This is the pull by which a 1.2 kg plug-in power supply is drawn from its bay and pushed home. It sits on a flat steel shelf, 0.91 thick, that projects in front of the unit. Datum: the shelf's upper face, at the unit's front panel.

The shelf gives 80 mm of width and 38 mm forward of the panel. A mains plug and its cord pass over it, with their underside 11 mm up. The shelf can be reached from below for fixing, but nothing may be fixed from above.

Design for 150 N straight forward, applied by fingertips at the middle. Pushing home loads it the other way. It is used indoors, near mains, so it must be flame-retardant. We need 100,000 a year.

The plug overhead sets the height: 10.2 mm, so this is a fingertip pull. I mould it in PC-ABS V0 with an open-and-shut tool, cored from the hidden underside.

A bar 6.5 high and 4.6 deep joins two outer posts 43.6 apart. A middle post carries a lip that reaches back over the fingertip, so it does not slip off upward. The 150 N enters there. If the posts turned on their screws, each half of the bar would see 75 N × 16.5 mm, about 57 MPa; held fast, 22 MPa. PC-ABS yields near 55, so a pull test must settle it.

Each outer post takes a thread-forming 3 mm screw from below, in a tapered pilot hole about 2.5 across and 8.2 deep. Two low feet run back from the posts to 23.5 mm behind the front face. They bear on the shelf when the unit is pushed home. The front top edges are rounded, and draft is 1 degree.

CAD program (OpenSCAD, mm):

```openscad
/*
Handle. x runs across, y back toward the panel, z up.

The origin is on the shelf's upper face, at the middle of the handle's front face, 34 in front of the panel.
*/

$fn = 96;

HANDLE_H = 10.2;
HANDLE_L = 13;
BAR_H = 6.5;
BAR_L = 4.6;
HOOK_W = 10.6;
POST_X = 21.8;
POST_W = 7;
FLARE = 1.2;
FOOT_X = 27.2;
FOOT_L = 23.5;
FOOT_W = 2.6;
FOOT_H = 2.6;
HANDLE_SCREWS = [[-POST_X, 9], [POST_X, 9]];
DRAFT = 1;
CORNER_R = 1;
EDGE_R = 0.6;
EPS = 0.01;

// Block on z = 0, centred in x and y, its sides drafted inward
module drafted_block(size, height) {
    inset = 2 * height * tan(DRAFT);
    linear_extrude(height, scale = [1 - inset / size.x, 1 - inset / size.y])
        square(size, center = true);
}

// Slot along x on z = 0, length over its round ends, its sides drafted inward
module drafted_slot(length, width, height) {
    hull()
        for (i = [-1, 1])
            translate([i * (length - width) / 2, 0, 0])
                cylinder(h = height, r1 = width / 2, r2 = width / 2 - height * tan(DRAFT));
}

// Round column at a post's corner: drafted side, rounded top edge
module post_corner() {
    steps = 24;
    arc_z = HANDLE_H - EDGE_R;
    arc_x = CORNER_R - arc_z * tan(DRAFT) - EDGE_R / cos(DRAFT);
    rotate_extrude()
        polygon(concat(
            [[0, 0], [CORNER_R, 0]],
            [for (i = [0 : steps])
                let (a = DRAFT + (90 - DRAFT) * i / steps)
                [arc_x + EDGE_R * cos(a), arc_z + EDGE_R * sin(a)]],
            [[0, HANDLE_H]]
        ));
}

// Post that widens by FLARE on each side toward the back
module post(x, width) {
    side_inset = CORNER_R * norm([1, FLARE / HANDLE_L]);
    hull()
        for (y = [CORNER_R, HANDLE_L - CORNER_R], i = [-1, 1])
            translate([x + i * (width / 2 + FLARE * y / HANDLE_L - side_inset), y, 0])
                post_corner();
}

module scoop() {
    translate([0, 3.4, HANDLE_H - 3.4])
        rotate([90, 0, 90])
            linear_extrude(2 * HOOK_W, center = true)
                difference() {
                    translate([-4, 0]) square(4);
                    circle(r = 3.5);
                }
}

module handle_form() {
    difference() {
        union() {
            post(-POST_X, POST_W);
            post(0, HOOK_W);
            post(POST_X, POST_W);
        }
        scoop();
    }

    // Bar
    translate([0, BAR_L / 2 + 0.3, 0])
        drafted_block([2 * POST_X, BAR_L], BAR_H);

    // Feet that bear on the shelf when the unit is pushed home by its handle
    for (i = [-1, 1])
        translate([i * FOOT_X, (FOOT_L + HANDLE_L - 4) / 2, 0])
            rotate(90)
                drafted_slot(FOOT_L - HANDLE_L + 4, FOOT_W, FOOT_H);
}

module handle() {
    difference() {
        handle_form();

        // The middle post is a hook for a finger
        rotate([90, 0, 90])
            linear_extrude(2 * HOOK_W, center = true)
                polygon([
                    [BAR_L + 0.6, 0],
                    [BAR_L + 0.6, -EPS],
                    [HANDLE_L + EPS, -EPS],
                    [HANDLE_L + EPS, HANDLE_H - 1.6],
                    [HANDLE_L, HANDLE_H - 1.6],
                    [BAR_L + 0.8, HANDLE_H - 4.2]
                ]);

        // Posts and hook cored from below, with pilot holes for the screws
        translate([0, BAR_L / 2 + 0.5, -EPS])
            drafted_slot(HOOK_W - 3.4, 1.8, HANDLE_H - 3 + EPS);
        for (x = [-POST_X, POST_X])
            translate([x, 3.7, -EPS])
                drafted_block([POST_W - 3.4, 3.4], HANDLE_H - 2 + EPS);
        for (p = HANDLE_SCREWS)
            translate([p.x, p.y, -EPS])
                cylinder(h = HANDLE_H - 2 + EPS, r1 = 1.28, r2 = 1.18);
    }
}

handle();
```
